- Holds a flip-up wheelchair armrest on the side of the back frame. One pattern should serve left and right.
- Datum: the armrest's pivot. Distances lie in the side view, square to and along the back post.
- Back frame: a flat plate face against the part's inner side. Two M8 knob studs clamp it, 33 and 77 mm below the datum. The armrest can also be set 22 or 44 mm lower, where this plate reaches over the pivot pin's inner end.
- Pivot pin: 13.9 mm, welded in at the datum, its inner end flush. The arm's hub, bored 14 mm, turns on it 0.25 mm off the part's outer face.
- Stop pin: 14 mm, welded in 22.2 mm behind and 17.8 mm above. It stops the raised arm.
- Cradle: 8 mm thick, welded to the outer face 70 mm ahead, from 5 to 34 mm below. The lowered arm lies in it.
- The arm's axis runs 12.5 mm outside the part's outer face.
- Load: 590 N down on the arm, 356 mm ahead of the datum.
- 1,200 a year, for indoor use and light rain.

The arm acts as a lever over the cradle: 590 × 356 / 70 = 3.0 kN down there, and 2.4 kN up at the pivot. Since the arm runs beside the plate, the cradle also twists it, with 3.0 kN × 15.5 mm = 46 N·m.

That twist settles the thickness. The front end is 42 mm high. At 6 mm thick it sees 3 × 46,500 / (42 × 36) = 92 MPa in shear. At 4 mm it would see about 194, and S355 yields in shear at 205, which leaves no margin.

A flat plate, laser cut, needs no bending and can be used on either side. Its outline runs from the lower knob up to the stop and forward to the cradle, with a 30 mm hollow in the inner corner to avoid a notch. The pin holes are 14.1 mm, so the pins drop in for welding. A plain hole would leave the pivot pin's weld no room: the arm's hub turns 0.25 mm off the outer face, and at the lower settings the back frame lies against the inner one. So the pivot's hole is countersunk at 90° after laser cutting, 18 mm across and 2 mm deep, and the pin is welded on the inner face and ground flush. Both faces are countersunk, so one pattern still serves both sides, and 2 mm of plain hole between them centres the pin. The outer countersink stays unwelded, since a bead there couldn't be ground flush beside the pin. The pivot's 2.4 kN acts 17.5 mm from the middle of the weld, which then sees 42,000 / (π × 7² × 2) = 136 MPa in shear, against 205 at yield. The stop pin takes a fillet weld on the outer face. The knob holes are 8.4 mm. Powder coating follows welding, with the pivot pin masked, since the arm's hub has only 0.1 mm of play on it. The bare pin and the open countersink round it are greased before the arm goes on, or rain would rust them.

CAD program (CadQuery, mm):

```python
"""Arm bracket. Origin: the armrest's pivot."""

import math
import cadquery as cq


def polar(radius, angle):
    return cq.Vector(radius * math.cos(math.radians(angle)), radius * math.sin(math.radians(angle)))


def bearing_of(v):
    return math.degrees(math.atan2(v.y, v.x))


def turned(v, angle):
    x, y = v
    c, s = math.cos(math.radians(angle)), math.sin(math.radians(angle))
    return (x * c - y * s, x * s + y * c)


TUBE = 25
MID_TUBE = 22
M8_CLEAR = 8.4
ARM_RISE = 2
BRACKET_T = 6
ARM_Z = 118
ARM_KNOB_Z = (41, 85)
POST_FLAT_T = 3
POST_SEAT = TUBE / 2 + POST_FLAT_T
ARM_FLIP = 100
ARM_PIN_D = 14
PIN_SINK = 2  # depth of the 90 degree countersinks in the pivot pin's hole
ARM_STOP_REACH = 22
CRADLE_Y = -70
CRADLE_Z = (-36, -7)


def outline(circles):
    """The belt round circles (x, y, radius) in the side view, anticlockwise. A negative radius is a hollow corner."""
    discs = [(cq.Vector(x, y), r) for x, y, r in circles]
    normals = [
        bearing_of(b - a) - math.degrees(math.acos((ra - rb) / (b - a).Length))
        for (a, ra), (b, rb) in zip(discs, discs[1:] + discs[:1])
    ]
    belt = cq.Workplane("YZ")
    for k, (centre, r) in enumerate(discs):
        arrive, leave = normals[k - 1], normals[k]
        wrap = (leave - arrive) % 360 if r > 0 else -((arrive - leave) % 360)
        start, middle, end = (centre + polar(r, arrive + wrap * f) for f in (0, 0.5, 1))
        belt = belt.lineTo(start.x, start.y) if k else belt.moveTo(start.x, start.y)
        belt = belt.threePointArc((middle.x, middle.y), (end.x, end.y))
    return belt.close()


ARM_STOP_AT = turned((-ARM_STOP_REACH, (MID_TUBE + ARM_PIN_D) / 2), -ARM_RISE - ARM_FLIP)

knobs = [(0, z - ARM_Z) for z in ARM_KNOB_Z]
part = (
    outline([
        (*knobs[0], POST_SEAT),
        (*ARM_STOP_AT, 13),
        (CRADLE_Y, CRADLE_Z[1], 9),
        (CRADLE_Y, CRADLE_Z[0] + 5, 9),
        (-48, -78, -30),
    ])
    .extrude(BRACKET_T / 2, both=True)
)
holes = (
    cq.Workplane("YZ")
    .pushPoints(knobs)
    .circle(M8_CLEAR / 2)
    .extrude(BRACKET_T, both=True)
    .pushPoints([(0, 0), ARM_STOP_AT])
    .circle((ARM_PIN_D + 0.1) / 2)
    .extrude(BRACKET_T, both=True)
)
part = part.cut(holes)

mouth = (ARM_PIN_D + 0.1) / 2 + PIN_SINK
for side in (-1, 1):  # the one that lies inward takes the pin's weld, ground flush; with both, the part fits either side
    part = part.cut(cq.Workplane(obj=cq.Solid.makeCone(
        mouth, mouth - BRACKET_T / 2, BRACKET_T / 2,
        pnt=cq.Vector(side * BRACKET_T / 2, 0, 0), dir=cq.Vector(-side, 0, 0),
    )))

result = part
```
